Between a spray nozzle's housing and its air cap sits a short hollow piece that holds the cap and leads gas to it. Heights are measured down from the housing's lower face.

- Housing: through thread M10 × 1, 5.5 mm long, ending at 0; free space above it.
- A thin nut M10 × 1, 5 mm high, locks the piece against the housing, so that the cap's height can be trimmed.
- Air cap: weighs under 20 g; its upper rim must seat at 16 mm. Below the rim it has a thread M10 × 1, 14 mm deep, where its bore narrows.
- A vibrating rod, 6 mm across, runs down the axis and must never be touched.
- Gas at 0.3 bar comes through a 2 mm bore (3.1 mm²) into the housing and flows round the rod to outlets of 9.3 mm² in all. The piece must not throttle it.
- The cap is unscrewed by hand for cleaning with water and alcohol.
- Volume: 120 a year.

The bore is settled first. At 7.2 mm it clears the rod by 0.6 mm all round and leaves a passage of π/4 × (7.2² − 6²) = 12.4 mm², more than the outlets' 9.3 and four times the feeding bore's 3.1. The gas thus moves through the narrow gap at a quarter of its speed in that bore, and loses little pressure there.

Both ends take M10 × 1. The fine thread leaves about 0.8 mm of wall over this bore, enough for a light cap and hand torque. The nut loads it most: tightened to 3 N m, it pulls with about 3 / (0.2 × 0.01) = 1500 N on π/4 × (8.77² − 7.2²) = 19.7 mm². That is 76 MPa, where 6061-T6 yields at 240. The 40 N m or more that is usual for a steel M10 would tear the piece, so the nut gets 3 N m and no more. The upper thread is 11 mm long: 5.5 in the housing, 5 for the nut and 0.5 to spare.

Between the threads is a collar 11 mm across and 9 mm long. Its lower shoulder lies at 16 mm and seats the cap's rim. A relief 2 mm long under it lets the cap screw fully home. The lower end stops 2 mm short of the step in the cap's bore, so only the shoulder sets the height.

A plain round collar would give no hold: the piece could turn with the nut and lose its trimmed height, or come out with a stuck cap. The collar's upper 6 mm therefore has two flats, 9.9 mm across, so that a 10 mm spanner slips on. They leave 1.35 mm of wall, and the lower shoulder stays whole.

The piece is turned and threaded from both ends in 6061-T6 bar, its two flats are milled, and it is then anodised against the cleaning liquids.

CAD program (build123d, mm):

```python
"""Stem. z points up, and the housing's lower face lies at z = -66."""

from build123d import *

STEM_R, STEM_TOP, STEM_BODY, STEM_LOW, STEM_BORE = 5.5, -60.5, (-82, -73), -94, 7.2
FLATS, FLATS_H = 9.9, 6  # across, for a 10 mm spanner, and down from the collar's top


def outline(points):
    """A closed outline; a third number rounds that corner."""
    with BuildSketch() as sketch:
        Polygon(*(p[:2] for p in points), align=None)
        for p in points:
            if len(p) > 2:
                fillet(sketch.vertices().sort_by_distance((*p[:2], 0))[0], p[2])
    return sketch.sketch


def turned(profile, mode=Mode.ADD):
    revolve(Plane.XZ * outline(profile), Axis.Z, mode=mode)


def from_profile(profile):
    outside, inside = profile
    turned(outside + inside[::-1])


def block(xs, ys, zs, mode=Mode.ADD):
    with Locations((min(xs), min(ys), min(zs))):
        Box(abs(xs[1] - xs[0]), abs(ys[1] - ys[0]), abs(zs[1] - zs[0]), align=(Align.MIN, Align.MIN, Align.MIN), mode=mode)


def stem_profile():
    """A tube with two fine threads; the upper one's 5.5 mm in the housing are stronger than the tube's wall under the thread."""
    low, top = STEM_BODY
    outside = [(4.5, STEM_TOP), (5, STEM_TOP - 0.5), (5, top), (STEM_R, top), (STEM_R, low), (4.4, low), (4.4, low - 2), (5, low - 2),
               (5, STEM_LOW + 0.5), (4.5, STEM_LOW)]
    return outside, [(STEM_BORE / 2, STEM_TOP), (STEM_BORE / 2, STEM_LOW)]


with BuildPart() as stem:
    from_profile(stem_profile())
    for k in (-1, 1):  # the cutter runs out above the collar, short of the thread
        block((k * FLATS / 2, k * (STEM_R + 1)), (-STEM_R, STEM_R), (STEM_BODY[1] - FLATS_H, STEM_BODY[1] + 1), Mode.SUBTRACT)

result = stem.part
```
